- Turns dirt-laden air from an upright pipe into the side of a dust bag, in a robot vacuum's emptying base.
- Datum: where the pipe's axis meets the bag inlet's level axis.
- Pipe: 30 mm outside, 26.8 inside, ending 20 below the datum. It must push in at assembly, with at most a slight leak.
- Bag side: a wall with a 30.2 mm hole, 20.7 to 23.7 from the datum. Behind it a bag holder with the same bore fits from 24.3 to 26.1, and the elbow ends flush with that. Wall and holder are both glued to the elbow.
- Room: 27 to the side away from the bag, 34 to front and back, 35 above.
- Hair, grit and small stones at about 20 m/s, in bursts of 15 seconds. Nothing may catch inside.
- 18 kPa of suction when blocked.
- 500,000 a year.

Suction is no test for a small tube: 0.018 × 15/1.8 gives 0.15 MPa. What counts is a smooth path and a simple tool.

A swept bend would need a curved core that can't be drawn out. I use an upright pot with a level spigot from its side, so two straight slides form the inside, and the mould parts through both axes. The pot's roof is rounded by 10.4 mm inside, which turns the dirt and leaves no corner for hair. It is ABS with walls of about 1.5 to 2 mm.

Below, a socket 8 mm deep slips over the pipe, tapering from 30.5 to 30.3 mm. That play lets a little air be drawn in, but no dirt out. The pipe's end meets a shoulder, and the bore above it is no narrower than the pipe's.

The spigot is 30 mm across and ends 26.1 mm out. Its outside needs no taper, because the mould parts through its axis. Its bore widens toward the bag, from about 25.9 to 26.4 mm.

The model, in CadQuery:

```python
"""Elbow. Sits on the riser, the upright pipe, and leads to the bag's side; its spigot ends short of the bag."""

import cadquery as cq

DRAFT = 0.6
DOCK_WALL = 3
RISER_Y = -124
RISER_Z = (19, 236)
RISER_D = 30
RISER_WALL = 1.6
INLET_Z = 256
TUB = (106, 236, -104, 28)


def turned(*corners):
    """A profile of (radius, z) revolved about an upright axis."""
    return cq.Workplane("XZ").polyline(corners).close().revolve(360, (0, 0, 0), (0, 1, 0))


COLLAR_Y = TUB[2] + DOCK_WALL + 3.1
ELBOW_END = COLLAR_Y - RISER_Y


def elbow_socket():
    z, r = RISER_Z[1] - INLET_Z, RISER_D / 2 - RISER_WALL
    return (
        turned((0, z - 8), (RISER_D / 2 + 0.25, z - 8), (RISER_D / 2 + 0.15, z), (r + 0.25, z), (r, r + 0.3), (0, r + 0.3))
        .faces(">Z").edges().fillet(10.4)
    )


z, r = RISER_Z[1] - INLET_Z, RISER_D / 2
body = (
    turned((0, z - 8), (r + 1.7, z - 8), (r + 1.7, z + 1), (r + 0.3, z + 3), (r + 0.3, r + 0.5), (0, r + 0.5))
    .faces(">Z").edges().fillet(12)
)
spigot = cq.Workplane("XZ").circle(RISER_D / 2).extrude(-ELBOW_END)
bore = (
    cq.Workplane("XZ", origin=(0, ELBOW_END, 0))
    .circle((RISER_D - 2 * RISER_WALL - 0.4) / 2)
    .extrude(ELBOW_END, taper=DRAFT)
)

result = body.union(spigot).cut(elbow_socket()).cut(bore)
```
